Liquid flows down between a round shell and the small motor inside it. At the bottom it must be led onto the middle of a spinning disc, which breaks it into drops. This part closes the shell and guides the liquid.

- Datum: the shell's lower rim, on the axis.
- Shell: 38 mm bore. An O-ring 38 × 1.5 lies in its rim, in a groove 42 mm across. Three screw bosses for 2.9 mm tapping screws stand at a radius of 25.5 mm, 120° apart.
- Motor: 30 mm across, 165 g, its lower end level with the rim. This part must hold it up and centre its lower end: the shell stops it from above, but holds it sideways only by a 6 mm lead tube, 10 mm off the axis.
- A fixed tube round the shaft, 12 mm across, runs down to 14 mm below the rim.
- Disc: 60 mm across, its hub's top 16 mm below the rim.
- Flow: up to 15 L/min of farm chemicals.
- Owners take it off to clean the passage.
- 12,000 a year.

The part is a funnel. Its wall leads the liquid from the shell's bore in to an opening about 17.6 mm across, round the 12 mm tube. The ring between them is 130 mm², so 15 L/min leaves at about 1.9 m/s. The lip ends 14 mm down, 2 mm above the disc's hub, so the liquid lands in the middle and not on the rim.

Three ribs, 2 mm thick at the foot, stand across the funnel with their tops level with the shell's rim. They carry the motor and leave the passage open between them. Flat tops alone don't centre it: its lower end can slide about 1.9 mm before it meets the spigot, and takes the tube and the disc with it. So each rib rises outside the motor into a stop, 3 mm high and joined to the spigot. The three inner faces stand on a 30.2 mm circle, which leaves the motor about 0.2 mm to slide. Between the stops about 180 mm² stays open round the motor, more than the ring at the lip.

A flat face presses on the O-ring, and a 3 mm spigot inside the shell's bore centres the part. Three ears, 2.5 mm thick with 3.3 mm holes, take the screws, so it comes off for cleaning once the disc, which covers them, has been removed.

PP-GF30 resists the chemicals and stays stiff at the ears. All faces open up or down, so a plain two-part mould makes it. The ribs' sides are up to 8 mm high and would drag in the mould if they stood upright: they have 1° of draft, which thins the ribs' tops to about 1.7 mm and the stops' to about 1.6 mm.

CAD program (build123d, mm):

```python
"""Nozzle. Funnel that leads the liquid onto the disc's middle; three ribs carry and centre the motor."""

import math
from build123d import *

BOTH = (1, -1)
MOULD_DRAFT = 1


def sin(degrees):
    return math.sin(math.radians(degrees))


def tan(degrees):
    return math.tan(math.radians(degrees))


SHELL_D = 44
NOZZLE_SCREW_R, NOZZLE_EARS, NOZZLE_EAR_T = 25.5, 3, 2.5
NOZZLE_H = 14
SPRAY_MOTOR_D, MOTOR_PLAY, MOTOR_STOP_H = 30, 0.2, 3


def level(z):
    """Sketch plane at a height: x across, y up the sheet."""
    return Plane.XY.offset(z)


def outline(points, plane=Plane.XZ):
    """A sketch through corners (u, v), or (u, v, radius) where they are rounded."""
    if sum(a[0] * b[1] - a[1] * b[0] for a, b in zip(points, [*points[1:], points[0]])) < 0:
        points = points[::-1]
    turns = []
    for before, here, after in zip([points[-1], *points], points, [*points[1:], points[0]]):
        corner = Vector(here[:2])
        if len(here) < 3:
            turns.append([corner])
            continue
        back, on = (Vector(before[:2]) - corner).normalized(), (Vector(after[:2]) - corner).normalized()
        half, radius = back.get_angle(on) / 2, here[2]
        middle = corner + (back + on).normalized() * (radius / sin(half) - radius)
        turns.append([corner + back * (radius / tan(half)), middle, corner + on * (radius / tan(half))])
    edges = []
    for turn, following in zip(turns, [*turns[1:], turns[0]]):
        if len(turn) == 3:
            edges.append(Edge.make_three_point_arc(*turn))
        if (turn[-1] - following[0]).length > 1e-6:
            edges.append(Edge.make_line(turn[-1], following[0]))
    return Face(Wire(edges)).moved(plane.location)


def disc(d, plane=Plane.XY, at=(0, 0)):
    return Face(Wire.make_circle(d / 2)).moved(plane.location * Pos(*at))


def prism(sketch, height, draft=0):
    """A sketch drawn out along its normal, or against it; with draft it narrows as it goes."""
    normal = sketch.normal_at() * math.copysign(1, height)
    if not draft:
        return Solid.extrude(sketch, normal * abs(height))
    seat = Plane(sketch.center(), z_dir=normal).location
    flat = Face(sketch.moved(seat.inverse()).outer_wire())
    solid = Solid.extrude_taper(flat if flat.normal_at().Z > 0 else -flat, (0, 0, abs(height)), draft)
    return (solid if solid.center().Z > 0 else solid.mirror(Plane.XY)).moved(seat)


def pad(sketch, height, draft=0, both=False, mode=Mode.ADD):
    """A drafted extrusion, to one side of the sketch or to both."""
    add([prism(sketch, way * height, draft) for way in (BOTH if both else (1,))], mode=mode)


def pocket(sketch, depth, draft=0, both=False):
    pad(sketch, depth, draft, both, Mode.SUBTRACT)


def nozzle_ear(z):
    """The nozzle is screwed on, so that the passage can be cleaned and the motor changed"""
    return outline([(-4.8, -3.2), (3.2, -3.2, 3), (3.2, 3.2, 3), (-4.8, 3.2)], level(z))


r, stop = SHELL_D / 2, (SPRAY_MOTOR_D + MOTOR_PLAY) / 2
section = [(r - 3.1, 0), (r - 3.2, 3), (r - 5, 3), (r - 5.2, -3), (9, -9), (8.8, -NOZZLE_H), (11.5, -NOZZLE_H), (12, -11), (r - 0.2, -4, 1), (r, 0)]
with BuildPart() as rib:  # its outer end rises into a stop that centres the motor
    pad(outline([(9, -1), (19, -1), (19, 1), (9, 1)], level(-9)), 10 + MOTOR_STOP_H, MOULD_DRAFT)
    profile = [(10, 0), (stop, 0), (stop + MOTOR_STOP_H * tan(MOULD_DRAFT), MOTOR_STOP_H), (r - 4, MOTOR_STOP_H), (r - 4, -4), (9.8, -10)]
    extrude(outline(profile), 2, both=True, mode=Mode.INTERSECT)
with BuildPart() as nozzle:
    revolve(outline(section), Axis.Z)
    add([rib.part.moved(Rot(0, 0, angle)) for angle in (60, 180, 300)])
    with PolarLocations(NOZZLE_SCREW_R, NOZZLE_EARS):
        pad(nozzle_ear(0), -NOZZLE_EAR_T, MOULD_DRAFT)
        pocket(disc(3.3), -NOZZLE_EAR_T, MOULD_DRAFT)

result = nozzle.part
```
